This shaft carries and turns the table of a welding positioner at up to 6 rpm. Measured down from the table's underside, a bearing housing with a 37 mm opening begins at 14 mm, its 6006 bearing (30 mm bore) lies at 18 to 31 mm, and the hollow output shaft of a worm box, 18 mm bore with a 6 x 6 mm key, runs from 37 to 115 mm; the table has a 25 mm bore that may be filled to 7.5 mm above its underside, and four M8 countersunk screws on a 48 mm circle. A 45 kg work piece 100 mm off the axis gives 441 N x 0.1 m = 44 N m of bending, the drive torque is taken as 40 N m, the bearing alone must locate the shaft lengthwise, a brush holder stands 52 mm from the axis, and the yearly number is 1,000.

Bending of 44 N m and torque of 40 N m meet where the shaft narrows to 18 mm for the worm box. There they give 77 MPa and 35 MPa in shear, about 98 MPa combined before notches, so I use C45, turned, with the bearing seat and drive end ground.

- **Table end:** a 64 mm flange, 11 mm thick, gives the M8 screws 11 mm of thread and clears the housing by 3 mm. A 24.96 mm spigot centres the table.
- **Bearing:** a 36 mm shoulder rests on the inner ring and passes the weight down. A circlip groove below the ring stops the shaft lifting.
- **Drive end:** at 17.98 mm it slides in the hollow shaft, so the worm box does not fight the bearing over the shaft's position. The 50 mm keyway spreads 40 N m / 9 mm = 4.4 kN over a flank of 44 x 3 mm, about 34 MPa.

CAD program (CadQuery, mm):

```python
"""Spindle. The bearing locates it; its keyed end slides in the worm box's hollow shaft.

z = 0 is the middle of the hollow shaft and z points up; the table's underside is at z = 76.
"""

import cadquery as cq

KEY = {12: (4, 4, 2.5, 1.8), 15: (5, 5, 3, 2.3), 18: (6, 6, 3.5, 2.8), 30: (8, 7, 4, 3.3)}  # DIN 6885 by shaft: wide, high, in shaft, in hub
MAIN_BEARING = (30, 38, 55, 13)
SHAFT_CLIP = (28.6, 35.5, 1.5)
TIGHT = 0.01  # k5 bearing seats
DRIVE_BORE = 18
DRIVE_HUB = 78
BEARING_Z = 45
SHOULDER_D = 36
SPIGOT_L = 2
SPIGOT_PLAY = 0.04
BEARING_TOP = BEARING_Z + MAIN_BEARING[3]
TABLE_LOW = 76
TABLE_T = 10
TABLE_BORE = 25
TABLE_CIRCLE = 48
FLANGE_D = 64
FLANGE_T = 11
TABLE_TOP = TABLE_LOW + TABLE_T
TABLE_RECESS = SPIGOT_L + 0.5


def boss(d, z0, z1):
    return cq.Workplane("XY", origin=(0, 0, z0)).circle(d / 2).extrude(z1 - z0)


def keyseat(d, z, length):
    """A shaft's keyway, on +x."""
    wide, _, deep, _ = KEY[d]
    return (
        cq.Workplane("YZ", origin=(d / 2 - deep, 0, 0))
        .center(0, z)
        .slot2D(length, wide, 90)
        .extrude(deep)
    )


CLIP_PLAY = 0.1
SPINDLE_D, SPINDLE_END, SPINDLE_SEAT, SPINDLE_KEY = DRIVE_BORE - 0.02, 2 - DRIVE_HUB / 2, BEARING_Z - 4.5, (-5, 50)
SPIGOT_END = TABLE_TOP - TABLE_RECESS

spindle = (
    boss(SPINDLE_D, SPINDLE_END, SPINDLE_SEAT)
    .union(boss(MAIN_BEARING[0] + TIGHT, SPINDLE_SEAT, BEARING_TOP))  # bearing 6006
    .union(boss(SHOULDER_D, BEARING_TOP, TABLE_LOW))
    .union(boss(TABLE_BORE - SPIGOT_PLAY, TABLE_LOW, SPIGOT_END))
)

# both ends, and both edges of the step at the bearing seat
spindle = (
    spindle.edges("%CIRCLE")
    .filter(lambda e: any(abs(e.Center().z - z) < 0.01 for z in (SPINDLE_END, SPINDLE_SEAT, SPIGOT_END)))
    .chamfer(1)
)

clip_groove = (
    cq.Workplane("XY", origin=(0, 0, BEARING_Z - SHAFT_CLIP[2] - CLIP_PLAY))
    .circle(SHOULDER_D)
    .circle(SHAFT_CLIP[0] / 2)
    .extrude(SHAFT_CLIP[2] + CLIP_PLAY)
)
table_screws = (
    cq.Workplane("XY", origin=(0, 0, TABLE_LOW - FLANGE_T))
    .polarArray(TABLE_CIRCLE / 2, 45, 360, 4)
    .circle(8 / 2)
    .extrude(FLANGE_T)
)

result = (
    spindle.cut(clip_groove)
    .union(boss(FLANGE_D, TABLE_LOW - FLANGE_T, TABLE_LOW))
    .cut(table_screws)
    .cut(keyseat(DRIVE_BORE, *SPINDLE_KEY))
)
```
